An encoder is driven from a motor's shaft through a cross-slotted slider, with one of these hubs on each side. Both hubs must be the same part.

Each shaft ends in a stub 8.006 across with a flat 3.3 from its axis; the flat sets the angle. Datum: the hub's seat. On the encoder's side the seat is a bearing's inner ring, 10.6 across, behind a fixed lip 1.2 thick with a 13.4 hole. Round that ring lies the bearing's seal, which stands still, 0.2 below the ring's face. The slider is 15 across. Its near face lies 4.9 from the seat, and its slot is 3.96 wide and 2.9 deep, with mouths flared by 0.35 a side. It is plastic, and must run without backlash.

Fitters join the coupling blind and may be 5° off. Torque is only the encoder's drag; speed reaches 4,000 r/min, at 100 °C. 60,000 a year.

Backlash would show up directly as position error, so the dog is ground to 4.00 for a 3.96 slot: the slider grips it by 0.04. Sintered steel fits this volume, since pressing forms boss, disc and dog in one stroke. The D-shaped bore is broached to size.

A boss 11 across and 1.5 long passes through the lip's 13.4 hole and rests on the inner ring, which leaves 0.3 between lip and disc. It overhangs the ring by 0.2 all round, and runs 0.2 clear of the seal. The disc is 15 across, like the slider, and ends at 4.5.

The dog is 2.9 high. Its tip stays 0.4 off the slot's floor, so heat can't push the shafts apart. It is chamfered by 0.4; with the slot's 0.35 flare and less the grip that takes 0.73 a side, and 5° at radius 7.5 is 0.65.

The bore is 0.02 under the stub for a press fit. Its flat lies parallel to the dog, with 0.02 of play.

The part in build123d (millimetres):

```python
"""Coupling hub."""

import math
from build123d import *

STUB_D = 8
STUB_GRIP = 0.006
HUB_D = 15
HUB_L = 4.5
HUB_BOSS_D = 11
HUB_BOSS_L = 1.5
HUB_GRIP = 0.02
STUB_FLAT, FLAT_PLAY = 3.3, 0.02  # a flat on each stub clocks the dogs to the magnets, and to the encoder's zero
DOG_W = 4
DOG_H = 2.9
DOG_CHAMFER = 0.4


def corner(before, point, after):
    """Where a rounded corner begins, its middle, and where it ends."""
    tip = Vector(*point[:2])
    back, on = (Vector(*before[:2]) - tip).normalized(), (Vector(*after[:2]) - tip).normalized()
    half, radius = math.radians(back.get_angle(on)) / 2, point[2]
    return tip + back * (radius / math.tan(half)), tip + (back + on).normalized() * (radius / math.sin(half) - radius), tip + on * (radius / math.tan(half))


def outline(points):
    """A flat shape through the points, with its corners rounded."""
    corners = [corner(a, p, b) if len(p) == 3 else [Vector(*p)] for a, p, b in zip(points[-1:] + points[:-1], points, points[1:] + points[:1])]
    lines = [Edge.make_line(a[-1], b[0]) for a, b in zip(corners, corners[1:] + corners[:1]) if (b[0] - a[-1]).length > 1e-6]
    with BuildSketch() as shape:
        add(Face(Wire(lines + [Edge.make_three_point_arc(*c) for c in corners if len(c) == 3])))
    return shape.sketch


UP = (Align.CENTER, Align.CENTER, Align.MIN)
STUB_R = (STUB_D + STUB_GRIP) / 2


def hub_bore(less=0.0):
    with BuildSketch() as bore:
        Circle(STUB_R - HUB_GRIP / 2 - less)
        with Locations((0, STUB_FLAT + FLAT_PLAY - less)):
            Rectangle(STUB_D, STUB_D, align=(Align.CENTER, Align.MIN), mode=Mode.SUBTRACT)
    return bore.sketch


DOG_FLANK = [(DOG_W / 2, HUB_L), (DOG_W / 2, HUB_L + DOG_H - DOG_CHAMFER), (DOG_W / 2 - DOG_CHAMFER, HUB_L + DOG_H)]

with BuildPart() as hub:
    Cylinder(HUB_BOSS_D / 2, HUB_BOSS_L, align=UP)
    with BuildSketch(Plane.XY.offset(HUB_BOSS_L)):
        Circle(HUB_D / 2)
    extrude(amount=HUB_L - HUB_BOSS_L)
    with BuildSketch(Plane.YZ):
        add(outline(DOG_FLANK + [(-y, z) for y, z in DOG_FLANK[::-1]]))
    extrude(amount=HUB_D, both=True)
    Cylinder(HUB_D / 2, HUB_L + DOG_H, align=UP, mode=Mode.INTERSECT)
    extrude(hub_bore(), HUB_L + DOG_H, mode=Mode.SUBTRACT)

result = hub.part
```
